Design the moving surface at a small plane's wing trailing edge. Each plane has one on each side; 8,000 are needed a year, and one shape for both sides would save a tool.

Datum: middle of the hinge line, on the underside; x aft, heights measured up from the underside.

- The wing's opening is 233 mm long; its rear face stands 0.3 mm ahead of the hinge axis.
- To continue the wing's section, it is 7.9 mm thick at the hinge line and 3 mm at the trailing edge, 25 mm aft.
- Hinge axis: 5.9 mm up. Four hinge legs, 2 mm across and 14 mm long, enter at ±30 and ±100 mm along it.
- It swings 20° each way.
- A control horn stands at the middle of the underside, its foot 10 × 14 × 1 mm, from 4 to 14 mm aft, flush with the surface; a 1.5 mm plywood pad is glued over it.
- Air load: 2.2 N at 25 m/s.

At 2.2 N spread over 230 mm, solid moulded foam is strong enough, and it adds little mass behind the wing.

The body is 230 mm long, which leaves 1.5 mm at each end of the opening. Its nose is bevelled both ways from the hinge axis at 24°: the 20° swing plus 4° to spare. The axis lies only 2 mm under the upper skin, so the gap on top stays narrow and the deeper groove faces down.

The upper skin falls aft at about 11°. The hinge holes dip 13°, so they stay inside the foam over their whole 14.5 mm; a level hole would break out through the top. They are 2.1 mm across and drilled in a jig after moulding.

A 1 mm recess sinks the horn's foot flush. Hinges and horn are symmetrical about the middle, so one moulding fits either wing.

CAD program (OpenSCAD, mm):

```openscad
// Aileron. About its datum, but drawn upside down: z points down, out of the underside. One piece serves both wings.

$fn = 96;

PLAY = 0.2;  // of a tab in its slot, and of what slides in foam
TAPER_Y = 80;
TAPER_TE = 353.5;
KINK_Y = 375;
KINK_TE = 342;
EDGE_T = 3;  // of all trailing edges
AFT_L = 36;  // the last stretch of each section is straight
WING_RISE = 7;  // of that stretch
FLAP_CHORD = 25;  // of ailerons, elevator and rudder
AILERON_Y = [136, 366];
HINGE_GAP = 0.6;
AILERON_THROW = 20;
GROOVE_SPARE = 4;
HINGE_DOWN = 2;
HINGE_HOLE = 2.1;
HINGE_HOLE_L = 14.5;
AILERON_HINGES = [[-100, -30, 30, 100], 13];  // places along the hinge, and the dip of the leg into the surface
HORN_FOOT_X = [4, 14];  // sunk in the surface, under the pad
HORN_FOOT_W = 14;
HORN_FOOT_T = 1;

SWEEP = atan((TAPER_TE - KINK_TE) / (KINK_Y - TAPER_Y));
AILERON_L = AILERON_Y[1] - AILERON_Y[0];
AILERON_SLOPE = WING_RISE / AFT_L / cos(SWEEP);
AILERON_HINGE_Z = HINGE_DOWN - EDGE_T - FLAP_CHORD * AILERON_SLOPE;

// Holes for the hinge legs; they are drilled after moulding.
module hinge_bores() {
    for (y = AILERON_HINGES[0])
        translate([0, y, AILERON_HINGE_Z])
            rotate([0, 90 - AILERON_HINGES[1], 0])
                cylinder(d = HINGE_HOLE, h = HINGE_HOLE_L);
}

module horn_recess() {
    width = HORN_FOOT_W + PLAY;
    translate([HORN_FOOT_X[0] - PLAY / 2, -width / 2, -HORN_FOOT_T])
        cube([HORN_FOOT_X[1] - HORN_FOOT_X[0] + PLAY, width, HORN_FOOT_T + 1]);
}

// What a surface may fill behind its hinge: its nose is bevelled both ways from the axis.
module flap_room(throw) {
    high = FLAP_CHORD / 2;
    back = HINGE_GAP / 2 + high * tan(throw + GROOVE_SPARE);
    polygon([
        [HINGE_GAP / 2, 0],
        [back, -high],
        [2 * FLAP_CHORD, -high],
        [2 * FLAP_CHORD, high],
        [back, high]
    ]);
}

module aileron_section() {
    intersection() {
        polygon([
            [0, -EDGE_T - FLAP_CHORD * AILERON_SLOPE],
            [FLAP_CHORD, -EDGE_T],
            [FLAP_CHORD, 0],
            [0, 0]
        ]);
        translate([0, AILERON_HINGE_Z])
            flap_room(AILERON_THROW);
    }
}

module aileron_blank() {
    difference() {
        rotate([90, 0, 0])
            linear_extrude(height = AILERON_L, center = true)
                aileron_section();
        horn_recess();
    }
}

difference() {
    aileron_blank();
    hinge_bores();
}
```
